The left side of a weighing cabinet must be closed against draughts. The frame there is 720 mm deep and 615 mm high, made of 50 mm members with M5 nut slots along their middles, so the lower and upper slots are 25 and 590 mm above the underside. Two things are carried on the inside, with M4 threads, measured from the front and the underside: a stiffening bar, with threads at 110, 360 and 610 mm, 311 mm up; and a 135 g lamp, at 190 and 490 mm, 488 mm up. The wall is removed for service and gets wiped with solvent-damp cloths. Nothing leans on it but a hand. Twenty machines a year have one each.

A flat sheet on the outside of the frame closes the side and comes off with six screws. I cut it from 1.5 mm 5052 and powder coat it; at 678 × 611 mm it weighs 1.7 kg, which one person handles easily.

It starts 40 mm behind the front and so overlaps the front post by 10 mm. It ends 2 mm inside the frame's other edges, where no edge stands out to catch a sleeve. The corners are rounded to 3 mm.

The M5 screws lie in the two horizontal slots at 110, 360 and 610 mm, 250 mm apart, which keeps the upper and lower edges down against draughts. Halfway up the sheet would drum, and there the three M4 holes take the stiffening bar. Two more take the lamp. There are no folds, so wall and holes come from a single cut.

CAD program (CadQuery, mm):

```python
"""Left wall."""

import cadquery as cq

DEPTH = 720
STAND_H, FOOT_GAP, CABINET_H = 640, 35, 615
PROFILE = 50
HALF = PROFILE / 2
CABINET_Z = STAND_H + FOOT_GAP
SHEET = 1.5
WALL_INSET = 2
WALL_FRONT = 40
WALL_SCREWS_Y = (110, 360, 610)
STIFFENER_Z = 986
SIDE_STIFFENER_Y = (-250, 0, 250)
LAMP_Y = 340
LAMP_Z = 1163
LAMP_SCREWS = 150
CLEAR = {3: 3.4, 4: 4.5, 5: 5.5, 6: 6.6, 8: 9}

WALL_ROWS = (HALF, CABINET_H - HALF)

large = [(y, z) for y in WALL_SCREWS_Y for z in WALL_ROWS]
small = [(DEPTH / 2 + y, STIFFENER_Z - CABINET_Z) for y in SIDE_STIFFENER_Y] + [
    (LAMP_Y + y, LAMP_Z - CABINET_Z) for y in (-LAMP_SCREWS, LAMP_SCREWS)
]

result = (
    cq.Workplane("XY", origin=(WALL_FRONT, WALL_INSET, 0))
    .box(DEPTH - WALL_INSET - WALL_FRONT, CABINET_H - 2 * WALL_INSET, SHEET, centered=False)
    .edges("|Z")
    .fillet(3)
    .faces(">Z")
    .workplane(origin=(0, 0, SHEET))
    .pushPoints(large)
    .hole(CLEAR[5])
    .faces(">Z")
    .workplane(origin=(0, 0, SHEET))
    .pushPoints(small)
    .hole(CLEAR[4])
)
```
